This ring holds the outer ring of a screw's thrust bearing in its cover. Distances run from the bearing's outer face, away from the bearing.
- Bearing: 17 mm outside. Its outer ring offers a flat face from 13.7 to 17 mm in diameter.
- Cover: 17 mm seat, widening to 17.25 mm at 0.5 mm, thread M18 × 0.75 from 1.8 to 7.5 mm.
- A locknut, 11.6 mm across and 5.2 mm high, turns with the screw inside the ring.
- A coupling hub 16.5 mm in diameter turns from 6.5 mm onwards.
- Thrust up to 250 N in both directions, 1,350 rpm at the nut.
- It must be tightened from the open end, and come out again.
- 3,000 a year.

A small round threaded part in these numbers is turned from bar. I choose free-cutting steel 11SMnPb30, blackened, because a fine 0.75 mm thread cuts cleanly in it.

The ring is 6 mm long, which leaves 0.5 mm to the turning hub. Its nose is 16.7 mm in diameter, so it enters the seat and presses only on the bearing's outer ring. The thread starts 3 mm from the bearing and gives up to four turns, ample for 250 N.

The bore is 12.5 mm. That clears the locknut by 0.45 mm all round and still covers nearly the whole flat face of the outer ring. The ring lies 1.5 mm inside the cover, where no spanner grips its outside, so a slot 3 mm wide and 1.2 mm deep is milled across the outer end for a tubular key.

The model, in build123d:

```python
"""Bearing ring. x = 0 on the fixed bearing's outer ring."""

from build123d import *

PLUS_X = (1, 0, 0)
FIXED_BEARING = (6, 17, 9)
RING_THREAD = 18
RING_LENGTH = 6
RING_NOSE = 3
RING_BORE = 12.5
RING_SLOT = (3, 1.2)


def outline(points, plane=Plane.XY, radius=0):
    """A polygon, rounded all round by radius, or at each point that has a radius as its third number."""
    with BuildSketch(plane) as sketch:
        with BuildLine():
            Polyline(*(point[:2] for point in points), close=True)
        make_face()
        if radius:
            fillet(sketch.vertices(), radius)
        for u, v, corner in (point for point in points if point[2:]):
            fillet(sketch.vertices().sort_by_distance((u, v, 0))[0], corner)
    return sketch.sketch


def turn(points, mode=Mode.ADD, at=(0, 0, 0), along=PLUS_X):
    """Revolves a half section, given as (distance along the axis, diameter) or (distance, diameter, corner radius)."""
    axis = Plane(at, z_dir=along)
    plane = Plane(at, x_dir=along, z_dir=axis.x_dir)
    revolve(outline([(x, d / 2, *corner) for x, d, *corner in points], plane), Axis(at, along), mode=mode)


nose = FIXED_BEARING[1] - 0.3
with BuildPart() as ring:
    turn([(0, RING_BORE), (0, nose), (RING_NOSE - 0.65, nose), (RING_NOSE, RING_THREAD), (RING_LENGTH - 0.5, RING_THREAD), (RING_LENGTH, RING_THREAD - 1), (RING_LENGTH, RING_BORE)])
    with Locations((RING_LENGTH, 0, 0)):
        Box(2 * RING_SLOT[1], 2 * RING_THREAD, RING_SLOT[0], mode=Mode.SUBTRACT)

result = ring.part
```
